This plate joins a robot arm's horizontal guide, behind it, to its vertical guide in front. Positions are out/up in mm, from the arm's datum line and the traverse beam's underside.

- Behind: four ball blocks, 24 and 89 out, 182 and 282 up; M3 on 20 x 25.
- Front: two 32 mm wide blocks, 39/232 and 39/330, exactly in line, seated 12 ahead of the rear blocks' face; M3 on 25 x 20.
- Reducer: 142/323, pilot 50, M5 on circle 70. Idler posts: M10, 89/272.5 and 89/329.5.
- Shelf behind: M5, 35, 55 and 75 out, 306.5 up.
- Belt spacer: M5, 11.5/325 and 11.5/345.
- Absorber holders: M6, 102/187, 102/205, 67/238, 85/238.
- Stop pin: M8, 13/215. Switch: M8 x 1, 102/157.
- Vertical guide's lower stop: a shock absorber's 8 mm plunger lands on the plate's top edge, 39/356, centred 6 ahead of the rear blocks' face. The edge stays solid there.
- Leads: 9 mm, 120/157 and 106/308.
- M4 in the edges: cover, 162.5/180, 162.5/226, 172.5/284, 137/148.5; chain foot, 84.5/356, 100.5/356.
- Emergency stop: up to 6.5 kN along the rails, at the stop pin. 300 a year.

Nearly everything on this carriage bolts to one flat piece, so accuracy between its two faces matters most. I mill it from 15 mm precision plate in 6061-T6, whose faces are already flat and parallel, and anodise it.

A channel 3 mm deep runs up the front. At 32.05 mm wide it holds both vertical blocks by their sides, which puts them in line without dowels, and its floor is the seat 12 mm ahead of the rear face.

The rails of both guides pass close to the plate, so the blocks' screw heads do not stand proud. Heads for the rear blocks are sunk 6.5 mm from the front, which takes them below the channel's floor. Heads for the vertical blocks are sunk 3.5 mm from the back.

The 15 mm thickness gives the M10 posts about 12 mm of thread, and room for M4 threads in the edges.

The outer edge steps from 162.5 to 172.5 mm to follow the cover. A rounded window lies below the reducer.

The part in FreeCAD (millimetres):

```python
"""Runner kick plate."""

import FreeCAD as App
import Part
from FreeCAD import Vector
import math

X, Y, Z = Vector(1, 0, 0), Vector(0, 1, 0), Vector(0, 0, 1)
M = {3: {"pitch": 0.5, "clear": 3.4, "sink": 6.5},
     4: {"pitch": 0.7, "clear": 4.5, "sink": 8},
     5: {"pitch": 0.8, "clear": 5.5, "sink": 9.5}}
LEAD_IN = 0.5
THIN = 1.5
G15_BLOCK_W, G15_HEIGHT, G15_ACROSS, G15_ALONG = 32, 16, 25, 20
REDUCER_PILOT = 50
REDUCER_CIRCLE = 70
MOUNT_T = 15
BELT_T = 2
IDLER_STUD = 10
SEAT_T = 7
IDLER_D, IDLER_SPREAD, DRIVE_REACH = 50, 28.5, 87
IDLER_SHIFT = 22  # its idlers are shifted down to fit the cover
ABSORBER_STROKE = 12
STOP_GAP = 1
OVERRUN = STOP_GAP + ABSORBER_STROKE
HOLDER_BACK = 27
HOLDER_SCREWS = ((17, -9), (17, 9))
KICK_RAIL_ZS = (182, 282)
KICK_STOP_Z = 255
KICK_STOP_V = 103
OUTER, WIDE, NARROW = 55, 174, 164
GUIDE_V = 39
PLATE_X0 = G15_HEIGHT
PLATE_X1 = PLATE_X0 + MOUNT_T
CHANNEL_W, CHANNEL_H = G15_BLOCK_W + 0.05, 3  # it holds the lift's blocks on both sides
PLATE_V0, PLATE_Z1, LIFT_Z, LIFT_BLOCK_ZS, KICK_BLOCK_V = 2, 356, 323, (232, 330), 24
MEETING_PIN = (13, 215)  # on the runner's plate, for the absorber between the carriages
UP_STOP_OUT, UP_SENSOR_OUT, UP_SENSOR_Z, LEAD_HOLES = 30, 47, 157, ((65, 157), (51, 308))  # outward from the first stage's side
SHELF_V = 55
SHELF_Z0 = 299
SHELF_SCREWS = (-20, 0, 20)
SHELF_SINK = 8.5
STAGE_Z0 = 156
LOOP_V = 11.5
GRIP_Z = 317
SPACER_SCREWS = (8, 28)
COVER_Z0 = 147
COVER_STEP = (236, 246)
COVER_SCREW_ZS = (180, 226, 284)
LIFT_CHAIN_W = 36
LIFT_CHAIN_V = 92.5


def holes(points, way, d, depth):
    """Cylinders that start at the points and run along way."""
    return [Part.makeCylinder(d / 2, depth, p, way) for p in points]


def tapped(points, way, size, depth):
    """Blind threads, drilled three pitches deeper."""
    pitch = M[size]["pitch"]
    return holes(points, way, size, depth) + holes(points, way, size - pitch, depth + 3 * pitch)


def sunk(points, way, size, depth, through):
    return holes(points, way, M[size]["clear"], through) + holes(points, way, M[size]["sink"], depth)


def seats(points, way, d, depth):
    """Reamed or bored holes with a lead-in."""
    return holes(points, way, d, depth) + [Part.makeCone(d / 2 + LEAD_IN, d / 2, LEAD_IN, p, way) for p in points]


def outline(points, radius):
    """A polygon; a corner takes its own third number, or radius, as its fillet."""
    corners = [Vector(PLATE_X0, p[0], p[1]) for p in points]
    arcs = []
    for k, corner in enumerate(corners):
        r = points[k][2] if len(points[k]) > 2 else radius
        back = (corners[k - 1] - corner).normalize()
        ahead = (corners[(k + 1) % len(corners)] - corner).normalize()
        half = back.getAngle(ahead) / 2
        inward = (back + ahead).normalize()
        reach = r / math.tan(half)
        arcs.append((corner + back * reach, corner + inward * (r / math.sin(half) - r), corner + ahead * reach))
    edges = []
    for k, (start, middle, end) in enumerate(arcs):
        edges.append(Part.LineSegment(arcs[k - 1][2], start).toShape())
        edges.append(Part.Arc(start, middle, end).toShape())
    return Part.Face(Part.Wire(edges))


def rectangle(a0, a1, b0, b1, radius):
    return outline([(a0, b0), (a1, b0), (a1, b1), (a0, b1)], radius)


def grid(a, b, pitch_a, pitch_b):
    return [(a + i * pitch_a / 2, b + j * pitch_b / 2) for i in (-1, 1) for j in (-1, 1)]


def on(x, points):
    """Points (v, z) of the plate, at x."""
    return [Vector(x, v, z) for v, z in points]


def drive_holes(v, z):
    """What a belt drive needs in its mount: the reducer's pilot and screws, and the threads of two idler posts."""
    pitch = REDUCER_CIRCLE * math.sqrt(0.5)
    idler_v = v - (DRIVE_REACH - SEAT_T - BELT_T - IDLER_D / 2)
    idlers = [(idler_v, z - IDLER_SHIFT - side * IDLER_SPREAD) for side in (-1, 1)]
    return (seats(on(PLATE_X0, [(v, z)]), X, REDUCER_PILOT, MOUNT_T)
            + holes(on(PLATE_X0, grid(v, z, pitch, pitch)), X, M[5]["clear"], MOUNT_T)
            + holes(on(PLATE_X0, idlers), X, IDLER_STUD, MOUNT_T))


wide, narrow, z0 = WIDE - THIN, NARROW - THIN, COVER_Z0 + THIN
step = [(narrow, COVER_STEP[0] + 2, 9), (wide, COVER_STEP[1] + 6)]
plate = outline([(PLATE_V0, z0), (narrow, z0), *step, (wide, PLATE_Z1), (PLATE_V0, PLATE_Z1)], 3).extrude(X * MOUNT_T)

cuts = [rectangle(OUTER + 70, narrow - 18, z0 + 20, LIFT_Z - 46, 9).extrude(X * MOUNT_T)]
cuts.append(Part.makeBox(CHANNEL_H, CHANNEL_W, PLATE_Z1 - z0, Vector(PLATE_X1 - CHANNEL_H, GUIDE_V - CHANNEL_W / 2, z0)))

kick_blocks = [(v, z) for v in (KICK_BLOCK_V, OUTER + SEAT_T + BELT_T + IDLER_D / 2) for z in KICK_RAIL_ZS]
kick_screws = [p for v, z in kick_blocks for p in grid(v, z, G15_ALONG, G15_ACROSS)]
cuts += sunk(on(PLATE_X1, kick_screws), -X, 3, CHANNEL_H + 3.5, MOUNT_T)
lift_screws = [p for z in LIFT_BLOCK_ZS for p in grid(GUIDE_V, z, G15_ACROSS, G15_ALONG)]
cuts += sunk(on(PLATE_X0, lift_screws), X, 3, 3.5, MOUNT_T)

spacer_screws = [(LOOP_V, GRIP_Z + dz) for dz in SPACER_SCREWS]
cuts += sunk(on(PLATE_X0, spacer_screws), X, 5, 5.5, MOUNT_T)
shelf_screws = [(SHELF_V + dv, SHELF_Z0 + MOUNT_T / 2) for dv in SHELF_SCREWS]
cuts += sunk(on(PLATE_X1, shelf_screws), -X, 5, SHELF_SINK, MOUNT_T)
cuts += drive_holes(OUTER + DRIVE_REACH, LIFT_Z)

# The holders of the absorbers for the lift's top and the kick's end
holder_screws = [(OUTER + UP_STOP_OUT + a, STAGE_Z0 + OVERRUN + HOLDER_BACK + b) for a, b in HOLDER_SCREWS]
holder_screws += [(KICK_STOP_V - HOLDER_BACK - b, KICK_STOP_Z - a) for a, b in HOLDER_SCREWS]
cuts += holes(on(PLATE_X0, holder_screws), X, 6, MOUNT_T)

cuts += holes(on(PLATE_X0, [(OUTER + UP_SENSOR_OUT, UP_SENSOR_Z), MEETING_PIN]), X, 8, MOUNT_T)
cuts += holes(on(PLATE_X0, [(OUTER + v, z) for v, z in LEAD_HOLES]), X, 9, MOUNT_T)

foot_screws = [(LIFT_CHAIN_V + side * (LIFT_CHAIN_W / 2 - 10), PLATE_Z1) for side in (-1, 1)]
cuts += tapped(on(PLATE_X1 - 5, foot_screws), -Z, 4, 7)
cover_screws = [(wide if z > COVER_STEP[1] else narrow, z) for z in COVER_SCREW_ZS]
cuts += tapped(on(PLATE_X0 + MOUNT_T / 2, cover_screws), -Y, 4, 8)
cuts += tapped(on(PLATE_X0 + MOUNT_T / 2, [(OUTER + 82, z0)]), Z, 4, 8)

for tool in cuts:
    plate = plate.cut(tool)

result = plate.removeSplitter()
Part.show(result)
```
